The left knee drive of an exoskeleton turns this link, which lies on the wearer's side of it and holds the shank; 50 are needed a year, for outdoor use. On the output wheel's mounting face, the datum, are a 20 mm pilot bore and, on a 30 mm circle, six M5 screws (the first 30° from the shank) and four 5 mm dowels at 60° and 120° to each side of it; the inner ring of the wheel's 40 mm ball bearing stands 0.2 mm proud of the face, and the fixed housing round it, 48 mm in bore and 86 mm across, ends 7.5 mm from the face, but a stop lug 22° wide, pointing up the thigh, reaches 19 mm at radii of 24 to 34.5 mm and must meet 14 × 12 mm buffers 2° outside a travel of 8 to 130°. The shank is a 25 × 2 mm tube, its axis 15 mm from the face and its belled mouth 57 mm from the knee axis, with the ankle up to 574 mm down; torque is 120 N m in a step and 190 N m at peak, and a 3 mm cable passes through the centre.

I mill hub and spigot in one piece from 7075, because a joint between them would sit where the bending is highest.

The hub is 76 mm across and 21 mm thick. At peak each dowel takes 190 / (4 × 0.015) = 3.2 kN, which is 63 MPa over its 10 mm of grip. The hub's face stands 8 mm from the datum and so clears the housing by 0.5 mm. An arc slot 12 mm deep, with 176° between its buffer seats, gives the lug its travel. It isn't symmetrical, so this link fits the left leg only.

The spigot is 20.8 mm across, which leaves 0.1 mm all round for adhesive, and two M4 screws back up the bond. At its root it bears 120 × (574 − 62) / 574 = 107 N m, or 121 MPa, in a step, and 192 MPa at peak. The section is solid there and grows into the hub in a cove of R8, since a sharp corner would start a crack. Only the far end is bored out. A 10.5 mm hole on the axis takes the cable's bush.

The part in CadQuery (millimetres):

```python
"""Left knee output. Z runs along the knee axis, away from the wearer; the shank points to -X, and the output wheel's mounting face lies at Z = -13."""

import math
import cadquery as cq

RANGES, OVERTRAVEL = {"knee": (8, 130)}, 2  # the controller's limits, and the free angle from there to a buffer
EDGE = 0.8
PLAY = 0.05
END_PLAY = 0.2
BEARING_OUT = 13
HUB_FACE = -21
HUB_R = 38
PILOT = 20
STOP_R, STOP_W, STOP_H, STOP_HALF, BUFFER_D = 29, 12, 12, 11, 14  # the stop's slot, half the angle of its lug, and its buffers
KNEE_IN = -42
TUBE_Z = -28
NECK_END = 51
TUBE_FROM = 57
SPIGOT_TO = 106
COVE_R = 8
COVE_TO = TUBE_FROM + 4.8
UPPER_D = 25
TUBE_WALL = 2
TUBE_SCREWS = (74, 96)
PITCH = {4: 0.7, 5: 0.8}
PRESSED = {5: 4.98}  # undersize holes, for pins that must sit tight


def polar(r, a):
    return r * math.cos(math.radians(a)), r * math.sin(math.radians(a))


def circle_of(r, count, start=0):
    return [polar(r, start + k * 360 / count) for k in range(count)]


OUTPUT_SCREWS = circle_of(15, 6, 30)
OUTPUT_DOWELS = circle_of(15, 2, 60) + circle_of(15, 2, 120)


def arc_slot(r, middle, swing, width, z0, z1):
    """A round-ended slot along an arc about Z."""
    a, b = middle - swing, middle + swing
    inner, outer = r - width / 2, r + width / 2
    tip, turn = math.hypot(r, width / 2), math.degrees(math.atan2(width / 2, r))
    return (
        cq.Workplane("XY", origin=(0, 0, z0))
        .moveTo(*polar(outer, a))
        .threePointArc(polar(outer, middle), polar(outer, b))
        .threePointArc(polar(tip, b + turn), polar(inner, b))
        .threePointArc(polar(inner, middle), polar(inner, a))
        .threePointArc(polar(tip, a - turn), polar(outer, a))
        .close()
        .extrude(z1 - z0)
    )


def buffer_angles(joint):
    low, high = sorted(-end for end in RANGES[joint])
    beyond = OVERTRAVEL + STOP_HALF + math.degrees(math.asin(BUFFER_D / 2 / STOP_R))
    return low - beyond, high + beyond


low, high = buffer_angles("knee")

part = (
    cq.Workplane("XY", origin=(0, 0, KNEE_IN))
    .circle(HUB_R)
    .extrude(HUB_FACE - KNEE_IN)
    .moveTo(-NECK_END / 2, 0)
    .rect(NECK_END, 28)
    .extrude(HUB_FACE - KNEE_IN)
)
part = (
    part.edges("|Z")
    .edges(cq.selectors.BoxSelector((1 - NECK_END, -15, KNEE_IN), (0, 15, HUB_FACE)))
    .fillet(8)
)
part = part.faces("<Z").edges("not <X").chamfer(2.5)

# the spigot carries the whole knee moment, and grows out of its collar in a cove
r = UPPER_D / 2 - TUBE_WALL - 0.1
collar = UPPER_D / 2 + 1
cove_end = -COVE_TO + math.sqrt(COVE_R**2 - (r + COVE_R - collar) ** 2)
spigot = (
    cq.Workplane("XY", origin=(0, 0, TUBE_Z))
    .moveTo(-SPIGOT_TO, 0)
    .lineTo(-SPIGOT_TO, r - EDGE)
    .lineTo(-SPIGOT_TO + EDGE, r)
    .lineTo(-COVE_TO, r)
    .tangentArcPoint((cove_end, collar), relative=False)
    .lineTo(-NECK_END, collar)
    .lineTo(-NECK_END, 0)
    .close()
    .revolve(360, (0, 0, 0), (1, 0, 0))
)

# What a driven link shows to the output wheel: hub, pilot, threads, dowel holes, and the stop's arc slot with a seat for a buffer at each end
pilot = (PILOT - PLAY) / 2
step = -BEARING_OUT - 2 * END_PLAY  # room for the ball bearing's inner ring to float
hub = (
    cq.Workplane("XZ")
    .polyline([
        (0, HUB_FACE), (21.5, HUB_FACE), (21.5, step), (19.8, step), (19.8, -BEARING_OUT),
        (pilot, -BEARING_OUT), (pilot, -10.5), (pilot - 0.5, -10), (0, -10),
    ])
    .close()
    .revolve(360, (0, 0, 0), (0, 1, 0))
)
part = part.union(spigot).union(hub)

# blind threads: the core hole goes two pitches further
part = (
    part.copyWorkplane(cq.Workplane("XY", origin=(0, 0, -BEARING_OUT)))
    .pushPoints(OUTPUT_SCREWS)
    .cboreHole(5 - PITCH[5], 5, 10.5, 10.5 + 2 * PITCH[5])
)
part = (
    part.copyWorkplane(cq.Workplane("XY", origin=(0, 0, -BEARING_OUT)))
    .pushPoints(OUTPUT_DOWELS)
    .cskHole(PRESSED[5], PRESSED[5] + 2 * 0.3, 90, 10.5)
)
part = part.cut(arc_slot(STOP_R, (low + high) / 2, (high - low) / 2, STOP_W, HUB_FACE, HUB_FACE - STOP_H))
part = (
    part.copyWorkplane(cq.Workplane("XY", origin=(0, 0, HUB_FACE)))
    .pushPoints([polar(STOP_R, a) for a in (low, high)])
    .hole(BUFFER_D, STOP_H)
)

# lightening
part = (
    part.copyWorkplane(cq.Workplane("XY", origin=(0, 0, -10)))
    .cboreHole(10.5, 16, -10 - (KNEE_IN + 8), -KNEE_IN)
)
part = part.cut(arc_slot(28.6, 93, 40, 13, HUB_FACE, KNEE_IN + 3))
part = part.cut(arc_slot(STOP_R, (low + high) / 2, 58, STOP_W - 1, HUB_FACE, KNEE_IN + 3))

# the spigot's bore and the tube's screws
part = (
    part.copyWorkplane(cq.Workplane("ZY", origin=(-SPIGOT_TO, 0, TUBE_Z)))
    .hole(10, SPIGOT_TO - TUBE_SCREWS[0] - 6)
)
thread = TUBE_Z - 3 - KNEE_IN
part = (
    part.copyWorkplane(cq.Workplane("YX", origin=(-TUBE_SCREWS[0], 0, KNEE_IN)))
    .cboreHole(4 - PITCH[4], 4, thread, thread + 2 * PITCH[4])
)
part = (
    part.copyWorkplane(cq.Workplane("YX", origin=(-TUBE_SCREWS[1], 0, KNEE_IN)))
    .hole(4, TUBE_Z - KNEE_IN)
)

result = part
```
